Design the removable rear cover of a table robot, which also holds its controls. With x from the middle, y backwards and z up from the table, it plugs into a round collar of 155 mm bore, axis at z 125, ending at y 86. It stands round a steel plate, top at z 47, whose half width falls from 53 mm at y 86 to 44 at y 177; M3 screws come up through the plate at (±43,100) and (±22,170). A mast rises through it as far back as y 123, 74 mm wide up to z 122 and widening to 112 mm at z 145; below z 96 its foot reaches back to y 131. An upward stop button with an M16 neck sits at (0,155), z 195, and takes 100 N. The rear face, at y 180, holds a 20 mm rocker switch at x 31, z 122, an M12 jack at x -31, z 124, a USB socket with 14.4 x 7 nose and M3 ears 30 apart at z 138, and a 30 mm fan at z 104. A speaker lead is tied at the right side. Yearly need: 20.

The cover must come off in one piece with its switches, and pass a 100 N press down to the steel plate. It is printed in PETG on its flat rear panel, which gives the switches a clean face; plinth, turret and lugs are supported.

- A 154.4 mm spigot enters the collar by 6 mm, with 0.3 mm play all round, so the joint needs no screws.
- The panel is 2 mm thick, to suit the snap-in switch and the nuts. The curved wall is 2.5 to 3 mm.
- A 34 mm turret lifts the button clear of the sloping skin.
- The plinth clears the plate's edge by 0.6 mm. Four 7 mm lugs lie on the plate and hold inserts for the screws from below.
- The notch for the mast is open to the front, so the cover slides off backwards.
- Four bars guard the fan's opening, and an eye in the side wall takes the cable tie.

The part in build123d (millimetres):

```python
"""Tail cover."""

import math
from functools import cache
from build123d import *

M3_CLEAR = 3.4
INSERT_D = 4
INSERT_L = 4
SLIDE = 0.2
EGG_R = 105
EGG_Z = 114
WALL = 2.5
SEAM = 0.4
REAR_Z = 125
COLLAR_Y = 86
SKIRT_PLAY = 0.6
TAIL = [(86, 77.2), (112, 77.2), (146, 66), (168, 56), (180, 49)]  # y, radius
TAIL_LAP, PANEL = 6, 2
TAIL_Y = TAIL[-1][0]
BOSS_D = 9
TAIL_LUGS = [(43, 100), (22, 170)]
LUG_H = 7
BOX_Z = 206
MAST_W = 112
MAST_Y = (88, 123)
PLATE_Z, PLATE_T, PLATE_CORNER = 47, 2, 12
PLATE_UNDER = PLATE_Z - PLATE_T
PLATE = [(60, -46), (60, 20), (44, 177)]  # x, y of half the outline
STOP_AT, TURRET_D = (0, 155, 195), 34  # the stop button faces up
ROCKER_AT, JACK_AT, FAN_AT, USB_AT = (31, 122), (-31, 124), (0, 104), (0, 138)
USB_NOSE = (14.4, 7)
USB_EARS = (30, 6)
TIE_AT, TIE_D = (-71, 140, 116), 13
FAN = 30
FAN_HOLES = 24
FAN_BORE = 27.6
FAN_BARS = 5.6
CUT, KEEP = Mode.SUBTRACT, Mode.INTERSECT
UP, DOWN, FRONT, BACK, LEFT, RIGHT = (0, 0, 1), (0, 0, -1), (0, -1, 0), (0, 1, 0), (1, 0, 0), (-1, 0, 0)


def facing(point, way):
    """A place whose z points that way."""
    turn = {UP: (0, 0, 0), DOWN: (180, 0, 0), FRONT: (90, 0, 0), BACK: (-90, 0, 0), LEFT: (0, 90, 0), RIGHT: (0, -90, 0)}[way]
    return Location(point, turn)


def pairs(points, z, way):
    return [facing((s * x, y, z), way) for x, y in points for s in (1, -1)]


def grid(pitch):
    return [(sx * pitch[0] / 2, sy * pitch[1] / 2) for sx in (1, -1) for sy in (1, -1)]


def shifted(places, z):
    return [at * Pos(0, 0, z) for at in places]


def xy(at):
    return at.position.X, at.position.Y


def across(y):
    """The plane at y, with sketch coordinates x, z; it extrudes toward the front."""
    return Plane.XZ.offset(-y)


REAR_AXIAL, REAR_AXIS = Plane((0, 0, REAR_Z), x_dir=BACK, z_dir=RIGHT), Axis((0, 0, REAR_Z), BACK)
TAIL_SCREWS = pairs(TAIL_LUGS, PLATE_UNDER, DOWN)
STOP = Pos(*STOP_AT)
ROCKER, JACK, USB = (facing((x, TAIL_Y, z), BACK) for x, z in (ROCKER_AT, JACK_AT, USB_AT))
USB_SCREWS = [USB * Pos(s * USB_EARS[0] / 2, 0) for s in (1, -1)]
TIE = Pos(*TIE_AT)
FAN_SCREWS = [facing((FAN_AT[0] + x, TAIL_Y, FAN_AT[1] + z), BACK) for x, z in grid((FAN_HOLES, FAN_HOLES))]


def block(x0, x1, y0, y1, z0, z1, mode=Mode.ADD, at=Location()):
    """A box between those limits."""
    with Locations(at * Pos((x0 + x1) / 2, (y0 + y1) / 2, (z0 + z1) / 2)):
        Box(abs(x1 - x0), abs(y1 - y0), abs(z1 - z0), mode=mode)


def prism(at, section, z0, z1, mode=Mode.ADD):
    """A box of that section about a place's z."""
    block(-section[0] / 2, section[0] / 2, -section[1] / 2, section[1] / 2, z0, z1, mode, at)


def boss(places, d, z0, z1, mode=Mode.ADD):
    """A cylinder at each place, from z0 to z1 along the place's own z."""
    with Locations(*shifted(places, (z0 + z1) / 2)):
        Cylinder(d / 2, abs(z1 - z0), mode=mode)


def bore(places, d, z0, z1):
    boss(places, d, z0, z1, CUT)


def insert_holes(places, z):
    """Holes for M3 heat-set inserts under the face at z, with room for the screw's tip."""
    bore(places, INSERT_D, z, z - INSERT_L)
    bore(places, M3_CLEAR, z, z - INSERT_L - 2)


def outline(plane, points, radius=0):
    with BuildSketch(plane) as sketch:
        with BuildLine():
            Polyline(*points, close=True)
        make_face()
        if radius:
            fillet(sketch.vertices(), radius)
    return sketch.sketch


def both_halves(half):
    return [*half, *[(-a, b) for a, b in reversed(half)]]


def turned(profile):
    """A solid of revolution about z, from its (radius, z) profile."""
    with BuildPart() as part:
        revolve(outline(Plane.XZ, profile), Axis.Z)
    return part.part


def plate_outline(z, grow=0):
    with BuildSketch(Plane.XY.offset(z)) as sketch:
        Polygon(*both_halves(PLATE), align=None)
        if grow:
            offset(amount=grow, kind=Kind.INTERSECTION)
        fillet(sketch.vertices(), PLATE_CORNER + grow)
    return sketch.sketch


def skirt(y0, y1):
    """The plinth that a rear shell stands on, round the base plate's edge."""
    with BuildPart() as plinth:
        extrude(plate_outline(PLATE_UNDER, SKIRT_PLAY + WALL), EGG_Z - PLATE_UNDER)
        block(-EGG_R, EGG_R, y0, y1, 0, EGG_Z, KEEP)
    return plinth.part


def shell_lugs(screws, reach):
    """Feet that reach in from a rear shell, each along its way, and lie on the base plate."""
    with BuildPart() as lugs:
        for at, (dx, dy) in zip(screws, reach):
            x, y = xy(at)
            with BuildSketch(Plane.XY.offset(PLATE_Z)):
                SlotCenterPoint((x + math.copysign(dx, x), y + dy), (x, y), BOSS_D)
            extrude(amount=LUG_H)
        extrude(plate_outline(0, SKIRT_PLAY + WALL - 0.5), EGG_Z, mode=KEEP)
    return lugs.part


@cache
def tail_skin(wall, panel):
    points = [(y, r - wall * (1 + k / 10)) for k, (y, r) in enumerate(TAIL)]
    with BuildPart() as skin:
        with BuildSketch(REAR_AXIAL):
            with BuildLine():
                Spline(*points)
                front = COLLAR_Y - TAIL_LAP - wall
                Polyline(points[-1], (TAIL_Y, 0), (front, 0), (front, points[0][1]), points[0])
            make_face()
            if panel:
                with Locations((TAIL_Y - panel, 0)):
                    Rectangle(2 * panel, EGG_R, align=Align.MIN, mode=CUT)
        revolve(axis=REAR_AXIS)
    return skin.part


@cache
def sleeve(hole, outside, z0, z1):
    return turned([(hole / 2, z0), (outside / 2, z0), (outside / 2, z1), (hole / 2, z1)])


with BuildPart() as tail:
    add(tail_skin(0, 0))
    add(skirt(COLLAR_Y + SEAM, TAIL_Y))
    boss([STOP], TURRET_D, 0, -TURRET_D)  # turret for the stop button
    add(tail_skin(WALL, PANEL), mode=CUT)
    bore([STOP], TURRET_D - 2 * WALL, -PANEL, -TURRET_D)
    extrude(plate_outline(0, SKIRT_PLAY), EGG_Z, mode=CUT)
    block(-MAST_W / 2 - 0.5, MAST_W / 2 + 0.5, 0, MAST_Y[1] + 0.5, EGG_Z, BOX_Z, CUT)  # notch for the mast
    add(shell_lugs(TAIL_SCREWS, [(10, 0)] * 2 + [(0, 10)] * 2))
    insert_holes(TAIL_SCREWS, -PLATE_T)
    add(TIE * sleeve(TIE_D, TIE_D + 3.6, -2.2, 2.2), mode=CUT)  # eye for the cable tie
    # stop button, and in the rear panel main switch, charging socket, the speaker's socket and fan
    for at, d in ((STOP, 16.2), (ROCKER, 20), (JACK, 12.2)):
        bore([at], d, 0, -PANEL)
    prism(USB, [size + 3 * SLIDE for size in USB_NOSE], 0, -PANEL, CUT)
    bore(FAN_SCREWS + USB_SCREWS, M3_CLEAR, 0, -PANEL)
    with BuildSketch(across(TAIL_Y)):
        with Locations(FAN_AT):
            Circle(FAN_BORE / 2)
            with GridLocations(FAN_BARS, 0, 4, 1):
                Rectangle(1.6, FAN, mode=CUT)
    extrude(amount=PANEL, mode=CUT)

result = tail.part
```
